- Cables leave a robot joint through a hole in the next link's cast wall. This part lines the hole, so that they don't chafe on its edge.
- Datum: front face of the joint's output flange, on the joint's axis; z runs into the link.
- Flange: Ø47 hole, with a recess Ø56.2 and 2 mm deep round it.
- Link: seats on the flange at z = 0 and must bear on it alone. Where the cables turn off, its Ø50 hole ends at z = 14.5 at most in one link and at 13.5 in the other; one part must serve both.
- Flange and link turn together, so nothing moves against this part but the cables. They twist up to 180° each way and bend sharply as they leave the link's hole.
- Clear way for the cables: at least 38 mm.
- Greased cable sleeve, 5 to 40 °C.
- Two per robot, 800 a year.

The cables rub and bend at the inner end of the hole, so that end gets the care. A 4 mm wall gives room for a 3.5 mm radius at the mouth, and still leaves a 40 mm bore. The sleeve is 15 mm long from the flange's face, which carries the rounded mouth past the edge where the cables turn, in both links.

Acetal is smooth against the cable sleeve and turns cleanly from bar, in two chuckings.

No screws are needed. A Ø56 collar lies in the flange's recess, and the link's Ø50 hole overlaps it by 3 mm a side. The collar is 1.8 mm thick in a recess of 2 mm. That 0.2 mm of play lets the link seat on the flange, not on plastic. The Ø48 body clears the cast hole by 1 mm all round, so the hole needs no close tolerance.

The model, in build123d:

```python
"""Large guard."""

import math
from dataclasses import dataclass, replace
from build123d import *

LEAD_IN = 0.5


def polar(radius, angle):
    return radius * math.cos(math.radians(angle)), radius * math.sin(math.radians(angle))


BEARING_WIDTH = 7  # ISO 15 series 618
SEAL_WIDTH, SEAL_HEIGHT = 4, 3.5
HUB_RISE, HUB_LAND = 3, 6  # hub above the web, land between the bearings
SEAL_STOP, SEAL_RELIEF = 1, 0.5  # the seal's shoulder in that land, and its distance from the rear bearing
YOKE_WALL = 3
YOKE_LIP = 1.5
SHIM = 1.5  # chosen to take up the rotor's end play, as the wave generator thrusts both ways
COLLAR_THICK = 5
BRAKE_PLATE, BRAKE_DISC = 2, 2
CAP_HEIGHT = 16
CAP_FLOOR = 2.5
GUARD_WALL, GUARD_ROUND, GUARD_COLLAR = 4, 3.5, (4, 2)  # lines the cable's hole in a link; its collar's width and depth
GUARD_PLAY = 0.2  # over that collar, so that the link seats on the flange alone
LINER_WALL = 1.5
LINER_GUIDE = 4.2
CODE_HUB = 6


@dataclass(frozen=True)
class Actuator:
    name: str
    gear: int  # size of the reducer
    ratio: int
    motor_nm: float
    gear_nm: float
    brake_nm: float
    rated: float
    peak: float
    amps: float
    frame_d: float
    frame_l: float
    frame_edge: float
    gear_z: float
    web: float
    sleeve_d: float
    sleeve_l: float
    mount_pcd: float
    mount_m: float
    mount_grip: float  # metal of the frame under a mounting screw's head; 0 if the frame is tapped from behind
    mount_dowel: float
    ring_d: float
    ring_h: float
    ring_pcd: float
    ring_m: float
    pitch_d: float
    spline_d: float
    spline_h: float
    spline_pcd: float
    spline_m: float
    flange_d: float
    flange_t: float
    flange_hole: float
    link_pcd: float
    link_m: float
    link_dowel: float
    shaft_d: float
    shaft_bore: float
    liner_bore: float
    bearing_d: float
    stator_d: float
    stack: float
    winding: float
    stator_bore: float
    rotor_bore: float
    brake_l: float
    yoke_press: float  # the middle of H6/s5
    guard_h: float
    link_angles: tuple = (30, 90, 150, 210, 270, 330)
    dowel_angle: float = 0

    hub_top = property(lambda a: a.gear_z + HUB_RISE)
    hub_foot = property(lambda a: a.hub_top - 2 * BEARING_WIDTH - HUB_LAND)
    hub_d = property(lambda a: a.rotor_bore - 2 * YOKE_WALL - 2)
    seal_d = property(lambda a: a.shaft_d + 2 * SEAL_HEIGHT)
    seal_z = property(lambda a: a.hub_foot + BEARING_WIDTH + SEAL_RELIEF + SEAL_STOP)
    stack_top = property(lambda a: a.gear_z - a.web - 1 - a.winding)
    stack_foot = property(lambda a: a.stack_top - a.stack)
    collar_top = property(lambda a: a.hub_top + 1 + COLLAR_THICK)
    wave_pcd = property(lambda a: a.shaft_d + 10)
    yoke_d = property(lambda a: a.shaft_d - 1)
    yoke_end = property(lambda a: a.disc_z - 0.5)
    yoke_stop = property(lambda a: a.yoke_end + YOKE_LIP)
    tail_d = property(lambda a: a.shaft_d - 3)
    dust_d = property(lambda a: a.tail_d + 10)
    tail_z = property(lambda a: a.brake_z - 0.5 - CODE_HUB)
    yoke_seat = property(lambda a: a.hub_foot - SHIM)
    yoke_foot = property(lambda a: a.stack_foot - 3)
    liner_d = property(lambda a: a.liner_bore + 2 * LINER_WALL)
    disc_d = property(lambda a: 2 * a.socket_r - 14)
    race_z = property(lambda a: a.gear_z + 0.45 * a.ring_h)
    o_rings = property(lambda a: (a.ring_pcd - a.ring_m - 7, a.pitch_d + 4))
    drive_d = property(lambda a: a.shaft_d + 8)
    disc_z = property(lambda a: -a.sleeve_l - BRAKE_PLATE - BRAKE_DISC)
    brake_z = property(lambda a: -a.sleeve_l - a.brake_l)
    brake_pcd = property(lambda a: (a.sleeve_d + a.stator_d - 2) / 2)
    cap_d = property(lambda a: a.sleeve_d - 0.6)
    cap_z = property(lambda a: a.brake_z - CAP_HEIGHT)
    board_x = property(lambda a: a.shaft_d / 2 + 5)
    socket_r = property(lambda a: a.stator_d / 2 - 8)
    flange_z = property(lambda a: a.gear_z + a.spline_h)
    face_z = property(lambda a: a.flange_z + a.flange_t)
    nose_z = property(lambda a: a.flange_z + SEAL_WIDTH)
    guide_z = property(lambda a: a.nose_z + 0.5)
    gland_z = property(lambda a: a.cap_z + CAP_FLOOR + BUSH_LENGTH - LINER_GUIDE / 2 if a is TOOL else a.guide_z + LINER_GUIDE / 2)
    spline_bore = property(lambda a: a.pitch_d + 1)
    guard_d = property(lambda a: a.flange_hole + 1)
    dowel_at = property(lambda a: polar(a.link_pcd / 2, a.dowel_angle))
    link_screws = property(lambda a: [polar(a.link_pcd / 2, angle) for angle in a.link_angles])


LARGE = Actuator(
    "Large", gear=45, ratio=161, motor_nm=4.3, gear_nm=819, brake_nm=6, rated=480, peak=1100, amps=5,
    frame_d=214, frame_l=72, frame_edge=3, gear_z=44, web=8, sleeve_d=130, sleeve_l=4,
    mount_pcd=148, mount_m=8, mount_grip=0, mount_dowel=6,
    ring_d=190, ring_h=38, ring_pcd=176, ring_m=6, pitch_d=114, spline_d=152, spline_h=40, spline_pcd=136, spline_m=8,
    flange_d=156, flange_t=16, flange_hole=47, link_pcd=134, link_m=10, link_dowel=8,
    shaft_d=45, shaft_bore=39, liner_bore=35, bearing_d=58,
    stator_d=115, stack=25, winding=6, stator_bore=86, rotor_bore=72, brake_l=18, yoke_press=0.04, guard_h=15,
    link_angles=(30, 90, 150, 210, 270, 0), dowel_angle=330)
SMALL = Actuator(
    "Small", gear=25, ratio=121, motor_nm=1.1, gear_nm=140, brake_nm=1.4, rated=86, peak=170, amps=2.5,
    frame_d=128, frame_l=15, frame_edge=0.5, gear_z=12, web=4, sleeve_d=100, sleeve_l=13,
    mount_pcd=120, mount_m=3, mount_grip=11.5, mount_dowel=3,
    ring_d=112, ring_h=23, ring_pcd=104, ring_m=3, pitch_d=63, spline_d=86, spline_h=24, spline_pcd=77, spline_m=4,
    flange_d=97, flange_t=11, flange_hole=27, link_pcd=80, link_m=6, link_dowel=6,
    shaft_d=25, shaft_bore=20, liner_bore=16, bearing_d=37,
    stator_d=85, stack=10, winding=4.5, stator_bore=63, rotor_bore=51, brake_l=13, yoke_press=0.033, guard_h=10)
TOOL = replace(SMALL, ratio=81, gear_nm=113, rated=62)  # the tool's joint turns twice as fast: 5400 rpm at the motor, which then induces 144 V
BUSH_LENGTH = 6


def profile(points, plane=Plane.XY):
    """A closed outline; a third number rounds that corner."""
    with BuildSketch(plane) as sketch:
        with BuildLine():
            Polyline(*[p[:2] for p in points], close=True)
        make_face()
        for u, v, radius in (p for p in points if len(p) == 3):
            fillet(sketch.vertices().sort_by_distance((u, v, 0))[0], radius)
    return sketch.sketch


def turn(points, mode=Mode.ADD):
    """Revolves an outline of radius and z."""
    revolve(profile(points, Plane.XZ), Axis.Z, mode=mode)


def chamfered(points):
    """An outline in which a third number chamfers that corner."""
    out = []
    for before, corner, after in zip(points[-1:] + points, points, points[1:] + points[:1]):
        if len(corner) == 2:
            out.append(corner)
            continue
        for other in (before, after):
            share = corner[2] / math.dist(corner[:2], other[:2])
            out.append((corner[0] + (other[0] - corner[0]) * share, corner[1] + (other[1] - corner[1]) * share))
    return out


def guard_outline(a):
    """Its collar is shut in between the output flange and the link."""
    r, (width, depth) = a.guard_d / 2, GUARD_COLLAR
    return chamfered([(r - GUARD_WALL, -depth, LEAD_IN), (r + width, -depth, 0.3), (r + width, -GUARD_PLAY), (r, -GUARD_PLAY), (r, a.guard_h, 0.3), (r - GUARD_WALL, a.guard_h)])


a = LARGE

*outline, mouth = guard_outline(a)
with BuildPart() as guard:
    turn([*outline, (*mouth, GUARD_ROUND)])

result = guard.part
```
